Behind the bumper of a cleaning robot sit an infrared camera and two line lasers. They need a window that moves with the bumper. The datum is the middle of the bumper's opening on its outer skin; depths run rearward.

- Opening: 62 × 33 mm, corner radius 7 mm, in a wall 2.2 mm thick that curves to a radius of 173.6 mm at the datum and leans 3.15° rearward toward its top.
- Sensor fronts: at 16.6 mm depth, within 46 × 9 mm about the middle.
- The bumper moves 4 mm rearward when it hits something. The window must not touch the sensors then.
- At rest the pane's back stays within 6 mm of the sensors, so that little laser light is thrown back into the camera.
- The field before the sensors is flat and passes infrared; the piece looks dark from outside.
- Nothing stands proud of the skin. Knocks from furniture, cleaning with a damp cloth.
- 50,000 a year.

The pane has to lie deep behind the skin, yet close the opening at the skin. That makes the piece a tub: its rim lines the opening and its floor is the pane.

The floor's back lies at 12.1 mm. That is 4.5 mm from the sensors at rest and 0.5 mm at full travel. It is 1.5 mm thick and flat over more than 57 × 28 mm, so the lasers at the sides also look through even material.

I mould it in polycarbonate, tinted to pass infrared, because it takes knocks that would crack acrylic. The side walls are about 1.2 mm at the rim and 1.4 mm at the floor: the inside leans 2° and the outside 0.6°, so the tub leaves its mould. A 0.7 mm fillet runs round the floor. Outside, the walls fill the opening and give a glueing face. The rim follows the bumper's curve 0.2 mm behind the skin, so furniture meets the bumper first.

CAD program (CadQuery, mm):

```python
"""Front lens. A tub that lines the bumper's front window; its floor passes infrared.

The origin lies on the robot's upright axis at floor level; z points up and the robot's front toward -y.
The middle of the opening on the outer skin is at (0, -173.6, 52).
"""

import cadquery as cq

STEEP = 0.6
BODY_R, SHOULDER_R, SHOULDER_Z = 175, 172.3, 75
SEAM_Z = 26
FRONT_WINDOW = (62, 33, 52)


def wall_r(z):
    return BODY_R - (z - SEAM_Z) * (BODY_R - SHOULDER_R) / (SHOULDER_Z - SEAM_Z)


def drum(inset, foot=15):
    """The body up to its shoulder, with its side wall moved in by the inset."""
    return (
        cq.Workplane("XZ")
        .polyline([(0, foot), (wall_r(foot) - inset, foot), (SHOULDER_R - inset, SHOULDER_Z), (0, SHOULDER_Z)])
        .close()
        .revolve(360, (0, 0, 0), (0, 1, 0))
    )


def front_window(less=0):
    return (
        cq.Sketch()
        .rect(FRONT_WINDOW[0] - 2 * less, FRONT_WINDOW[1] - 2 * less)
        .vertices()
        .fillet(7 - less)
    )


# Sketch plane just outside the skin that looks inward
on = cq.Plane(origin=(0, -176, FRONT_WINDOW[2]), xDir=(1, 0, 0), normal=(0, 1, 0))

# The room of the tub, with a fillet all round its floor
room = (
    cq.Workplane(on)
    .placeSketch(front_window(1.1))
    .extrude(176 - 163, taper=2)
    .faces(">Y")
    .edges()
    .fillet(0.7)
)

lens = (
    cq.Workplane(on)
    .placeSketch(front_window(-0.02))
    .extrude(176 - 161.5, taper=STEEP)
    .cut(room)
    .intersect(drum(0.2))
)

result = lens
```
